A hollow shaft carries 39 N m at up to 3,300 rpm along a robot's forearm, from a belt pulley to a reducer, while another shaft of 30 mm turns inside it. Distances run forward from the rear face of its one ball bearing, 45 x 68 x 12 mm. The pulley, with a 45 mm splined bore, fills -38 to 0. The reducer's hub starts at 680 and supports the front end; its 48 mm splined bore ends at 718, where it narrows to 37 mm. Needle cups of 37 mm outside and 12 mm length must hold the inner shaft at -45 and at 569, and from 599 to 706 that shaft wears a 36 mm sleeve. It is greased and enclosed; the inner shaft slides in from behind. One per robot, 1,500 a year.

What passes through this shaft decides its size; the torque hardly matters. The cups need 37 mm bores and the sleeve needs 39, so I use precision tube of 42CrMo4 with 48 mm outside and 35 mm inside. At its thinnest, the 44.15 mm neck behind the front spline, 39 N m gives only about 6 MPa.

Both ends have fine involute splines. A standard key for 45 mm needs a groove 5.5 mm deep, and the wall under the pulley is 5 mm or less. The spline teeth take 1.35 mm.

The tube is 761 mm long. Its step from 45 to 48 mm is the bearing's shoulder, and only that seat is ground. A circlip groove behind the pulley holds pulley and bearing against the step. The front bore is 39 mm from the second cup onward, so the cup goes in from the front and the sleeve turns with 1.5 mm of room.

The part in FreeCAD (millimetres):

```python
"""A4 shaft, for the robot's fourth axis. It lies along z, front end up; the ball bearing's rear face is at z = -76."""

import math
import FreeCAD as App
import Part
from FreeCAD import Vector

LEAD_IN = 0.8
RING_TIGHT = 0.012
CIRCLIP = {17: (1, 16.2, 1.1), 30: (1.5, 28.6, 1.6), 35: (1.5, 33, 1.6), 45: (1.75, 42.5, 1.85)}  # DIN 471: thickness, groove diameter, groove width
SPLINE = {17: (0.5, 32), 30: (0.6, 48), 45: (0.6, 73), 48: (0.8, 58)}  # involute, by outside diameter: module, teeth; 25 degrees and as deep as a gear
SPLINE_ANGLE, SPLINE_PLAY, LONG_RUN_OUT = 25, 0.04, 11


def polar(r, degrees):
    return Vector(r * math.cos(math.radians(degrees)), r * math.sin(math.radians(degrees)), 0)


def spline_root(d):
    module, teeth = SPLINE[d]
    return module * (teeth - 2.5)


def necks(form):
    """Where the hob runs out behind each spline: shaft diameter, neck diameter, start and end."""
    return [(d, spline_root(d) - 0.25, *sorted((inner, inner + math.copysign(form["run_out"], inner - free)))) for d, free, inner in form["splines"]]


def shaft(*steps, chamfer=LEAD_IN):
    """The outside of a turned piece, from (diameter, start, end) of each step."""
    line = [(d / 2, z) for d, start, end in steps for z in (start, end)]
    (r0, z0), (r1, z1) = line[0], line[-1]
    return [(r0 - chamfer, z0), (r0, z0 + abs(chamfer)), *line[1:-1], (r1, z1 - abs(chamfer)), (r1 - chamfer, z1)]


def hollow(*steps, chamfer=0.5):
    return shaft(*steps, chamfer=-chamfer)


PULLEY_WIDTH = 30
OUTER_D = 45
BEARING_X = -76
A4_BELT_X = -99
OUTER_BACK = -121
A4_BACK = 610
MIDDLE_NEEDLE = (30, 37, 12)
OUTER_FRONT = 640
OUTER_STEADY = 493
A4_PULLEY = A4_BELT_X - PULLEY_WIDTH / 2
# grooves: shaft diameter and z; splines: shaft diameter, free end and inner end
OUTER_SHAFT = {
    "outside": shaft((OUTER_D, OUTER_BACK, BEARING_X - 4), (OUTER_D + RING_TIGHT, BEARING_X - 4, BEARING_X + 12), (48, BEARING_X + 12, OUTER_FRONT)),
    "inside": hollow((MIDDLE_NEEDLE[1], OUTER_BACK, OUTER_BACK + 12), (35, OUTER_BACK + 12, OUTER_STEADY), (MIDDLE_NEEDLE[1], OUTER_STEADY, OUTER_STEADY + 12), (39, OUTER_STEADY + 12, OUTER_FRONT)),
    "grooves": [(OUTER_D, A4_PULLEY - 1.85)],
    "splines": [(OUTER_D, OUTER_BACK, BEARING_X - LONG_RUN_OUT), (48, OUTER_FRONT, A4_BACK)],
    "run_out": LONG_RUN_OUT,
}


def turned(profile):
    """Revolves (radius, z) about the z axis."""
    points = [Vector(r, 0, z) for r, z in profile]
    face = Part.Face(Part.makePolygon(points + points[:1]))
    return face.revolve(Vector(0, 0, 0), Vector(0, 0, 1), 360)


def sleeve(d, z0, z1, hole):
    return [(hole / 2, z0), (d / 2, z0), (d / 2, z1), (hole / 2, z1)]


def half_tooth(r, module, teeth, pressure, backlash):
    """Half the angle that an involute tooth takes up at radius r."""
    pitch_r = module * teeth / 2
    base_r = pitch_r * math.cos(math.radians(pressure))
    involute = lambda radius: math.tan(math.acos(base_r / radius)) - math.acos(base_r / radius)
    return math.degrees((math.pi * module / 2 - backlash) / (2 * pitch_r) + involute(pitch_r) - involute(max(r, base_r)))


def spline_gaps(d, z0, z1):
    """What to cut away for a shaft's spline, with a tooth toward +x."""
    (module, teeth), root_r, top_r = SPLINE[d], spline_root(d) / 2, d / 2 + 0.05
    flank = lambda side, turn: [polar(r, turn + side * half_tooth(r, module, teeth, SPLINE_ANGLE, SPLINE_PLAY)) for r in (root_r, (root_r + top_r) / 2, top_r)]
    edges = []
    for k in range(teeth):
        turn = 360 * k / teeth
        rise, fall = flank(-1, turn), flank(1, turn)[::-1]
        following = flank(-1, 360 * ((k + 1) % teeth) / teeth)
        edges += [
            Part.Arc(*rise).toShape(),
            Part.makeLine(rise[-1], fall[0]),
            Part.Arc(*fall).toShape(),
            Part.makeLine(fall[-1], following[0]),
        ]
    start, length = Vector(0, 0, min(z0, z1)), abs(z1 - z0)
    toothed = Part.Face(Part.Wire(edges)).extrude(Vector(0, 0, length)).translated(start)
    return Part.makeCylinder(d, length, start).cut(toothed)


def lathe(form):
    piece = turned(form["outside"] + form["inside"][::-1])
    for d, z in form["grooves"]:
        piece = piece.cut(turned(sleeve(d + 1, z, z + CIRCLIP[d][2], CIRCLIP[d][1])))
    for d, neck, start, end in necks(form):
        piece = piece.cut(turned(sleeve(d + 1, start, end, neck)))
    for spline in form["splines"]:
        piece = piece.cut(spline_gaps(*spline))
    return piece.removeSplitter()


tube = lathe(OUTER_SHAFT)

result = tube
Part.show(result)
```
